A sealed box in a pool robot is closed from below by this cover, which also carries the controller board. The water presses on it with 0.03 N/mm².

Datum: x from the centre plane, y rearward, z up from the floor; mm. The box's flange lies at z 68, 253 wide, from y 169.5 to 263, with R10 corners. An O-ring in it runs round x ±116.5, y 179.5 to 253. The box's walls are 4 thick inside that line, and the water pushes them inward.

Screws of 3.5 go up into the flange at x ±19, ±57 and ±95, on y 173.3 and 259.2, and at (±122.7, 231). Four 4.2 screws pass down at (±120, 176) and (±120, 256.5) into posts whose tops lie at z 64. Ribs on the chassis' floor, 1.8 thick, reach up to the same height under the cover, at x 0, ±38 and ±76, from y 179.5 to 253.

The board, 150 × 58, sits with its underside at z 76 on 2.9 screws at x ±69, y 193.5 and 239.5. We need 20,000 a year.

Flange and posts leave exactly 4 mm, so the cover is a plate of 4 mm that the mounting screws clamp between them. As a strip 74 wide between the long walls it sees 0.03 × 74²/8 ÷ (4²/6) = 8 N/mm². PC-ABS carries that easily. Five low cross ribs make the plate about a fifth stiffer, but not stronger: they lie on its stretched side. With one rib to 45 of plate, I is 294 mm⁴ and the crest lies 4.4 from the neutral line, so it sees 0.03 × 45 × 74²/8 × 4.4 ÷ 294 = 14 N/mm². PC-ABS yields near 50, so that holds too.

The face under the O-ring is plain and flat: no hole, rib or gate crosses the seal's path. All 18 through holes lie outside it.

Inside the walls runs a lip, 2 thick and 2.5 high, with 0.3 of play. It centres the cover as it goes on, and the long walls lean on it when the water pushes them in. Four bosses, 6.5 across at the top, hold the board 8 above the flange's plane. Their pilot holes end 0.8 inside the plate and leave 3.2 closed below. The part is injection moulded, with its gate on the outside at x 19, y 216. There its stub hangs free between two of the chassis' ribs; in the very middle it would stand on one.

The part in CadQuery (millimetres):

```python
"""Box cover."""

import math
import cadquery as cq

DRAFT, FINE = 1, 0.6  # walls, holes
SIDES = (1, -1)  # left, right
PILOT = {4.2: 3.35, 3.5: 2.8, 2.9: 2.3}  # for thread-forming screws
CLEAR = {4.2: 4.6, 3.5: 3.9, 2.9: 3.2, 3: 3.2}
BOX_HALF, BOX_Y, BOX_Z, BOX_R, BOX_WALL = 116.5, (179.5, 253), (68, 153), 9, 4
BOX_FLANGE = 10
BOX_MOUNTS = [(s * 120, y) for s in SIDES for y in (BOX_Y[0] - 3.5, BOX_Y[1] + 3.5)]
BOX_SCREWS = [(x, y) for x in (-95, -57, -19, 19, 57, 95) for y in (BOX_Y[0] - 6.2, BOX_Y[1] + 6.2)] + [(s * (BOX_HALF + 6.2), 231) for s in SIDES]
BOARD_Y = 216.5
BOARD_Z = 76
BOARD_HOLES = (69, 23)


def lean(height, angle=DRAFT):
    return abs(height) * math.tan(math.radians(angle))


def pegs(points, d, root, tip, draft=DRAFT):
    """Bosses or cored holes along z: d across at the tip, wider toward the root."""
    peg = cq.Solid.makeCone(
        d / 2 + lean(tip - root, draft),
        d / 2,
        abs(tip - root),
        cq.Vector(0, 0, root),
        cq.Vector(0, 0, tip - root),
    )
    return cq.Workplane("XY").pushPoints(points).eachpoint(lambda loc: peg.moved(loc))


def pilots(points, screw, mouth, floor):
    return pegs(points, PILOT[screw] - 2 * lean(floor - mouth, FINE), mouth, floor, FINE)


def clearances(points, screw, root, tip):
    return pegs(points, CLEAR[screw], root, tip, FINE)


def box_plan(grow, r=None):
    outline = (
        cq.Sketch()
        .rect(2 * (BOX_HALF + grow), BOX_Y[1] - BOX_Y[0] + 2 * grow)
        .vertices()
        .fillet(r or BOX_R + grow)
    )
    return cq.Workplane("XY", origin=(0, sum(BOX_Y) / 2, top)).placeSketch(outline)


top = BOX_Z[0]
board_holes = [(sx * BOARD_HOLES[0], BOARD_Y + sy * BOARD_HOLES[1]) for sx in SIDES for sy in SIDES]

cover = box_plan(BOX_FLANGE, 10).extrude(-BOX_WALL, taper=DRAFT)

# a lip that centres it and stays the walls, and cross ribs
lip = box_plan(-BOX_WALL - 0.3).extrude(2.5).cut(box_plan(-BOX_WALL - 2.3).extrude(2.5))
ribs = (
    cq.Workplane("XY", origin=(0, sum(BOX_Y) / 2, top))
    .rarray(45, 1, 5, 1)
    .rect(2, BOX_Y[1] - BOX_Y[0] - 2 * BOX_WALL - 2)
    .extrude(2.5)
)
cover = cover.union(lip.union(ribs))

cover = cover.union(pegs(board_holes, 6.5, top - 1, BOARD_Z))
cover = cover.cut(pilots(board_holes, 2.9, BOARD_Z, top - 0.8))
for d, places in ((3.5, BOX_SCREWS), (4.2, BOX_MOUNTS)):
    cover = cover.cut(clearances(places, d, top - BOX_WALL, top))

result = cover
```
